An idler roller guides a bicycle chain in an open chain drive. It turns on a small ball bearing and presses the chain outward.

- Chain: 12.7 mm pitch, with rollers 7.75 mm in diameter and 3.18 mm of space between the inner plates. It is 8.6 mm wide over its pins, and its side plates are 8.6 mm high at the pins and waisted to 6.4 mm midway between them.
- Bearing: 5 x 13 x 4 mm. Its mid-plane is the chain's mid-plane.
- A fixed pin of 10 mm diameter reaches toward the bearing from one side, to within 2 mm of its face.
- Load: up to 180 N from the chain, at about 90 rpm.
- The chain must not climb off sideways, and its plates should not rub on the roller's body.
- It is seen from the front.
- One a year.

The chain should ride on its own rollers, so the tyre has a central rib, 2.6 mm wide, that fits between the inner plates. At 20.6 mm across, it holds the plates clear of the 17 mm body. It also lies directly over the bearing's balls, so the load does not tilt the bearing.

Flanges of 24 mm stand 9.6 mm apart. That gives 0.5 mm on each side of the chain, and they reach about 2 mm over its plates.

The bearing seat is 12.99 mm for a light press, open at the front. A lip with an 11 mm bore stops the bearing at the back and clears its inner ring and the 10 mm pin. The body's wall over the bearing is only 2 mm, and the rib takes wear from hard chain rollers, so I choose 42CrMo4 steel.

Flanges, rib, seat and lip are turned in one chucking, which keeps the rib true to the bearing.

The part in FreeCAD (millimetres):

```python
"""Roller. A flanged steel tyre on a ball bearing. Its rib lies over the balls and carries the chain's rollers; the flanges stand 2 mm over the chain's plates."""

import FreeCAD as App
import Part
from FreeCAD import Vector

BREAK = 0.3
ROLLER_FLANGE_D = 24
RIB_D, RIB_W, ROLLER_D, ROLLER_L, ROLLER_GAP, ROLLER_LIP = 20.6, 2.6, 17, 12, 9.6, 11  # the chain runs between the flanges
BEARING_D = 13
BEARING_W = 4
BEARING_PRESS = 0.01


def barrel(d, start, end):
    return Part.makeCylinder(d / 2, end - start, Vector(0, 0, start))


roller = barrel(ROLLER_D, -ROLLER_L / 2, ROLLER_L / 2).multiFuse([
    barrel(ROLLER_FLANGE_D, -ROLLER_L / 2, -ROLLER_GAP / 2),
    barrel(ROLLER_FLANGE_D, ROLLER_GAP / 2, ROLLER_L / 2),
    barrel(RIB_D, -RIB_W / 2, RIB_W / 2),
]).removeSplitter()
roller = roller.cut(barrel(ROLLER_LIP, -ROLLER_L / 2, ROLLER_L / 2))
roller = roller.cut(barrel(BEARING_D - BEARING_PRESS, -BEARING_W / 2, ROLLER_L / 2))
top_edges = [e for e in roller.Edges if e.CenterOfMass.z > ROLLER_L / 2 - 0.01]
roller = roller.makeChamfer(BREAK, top_edges)

result = roller
Part.show(result)
```
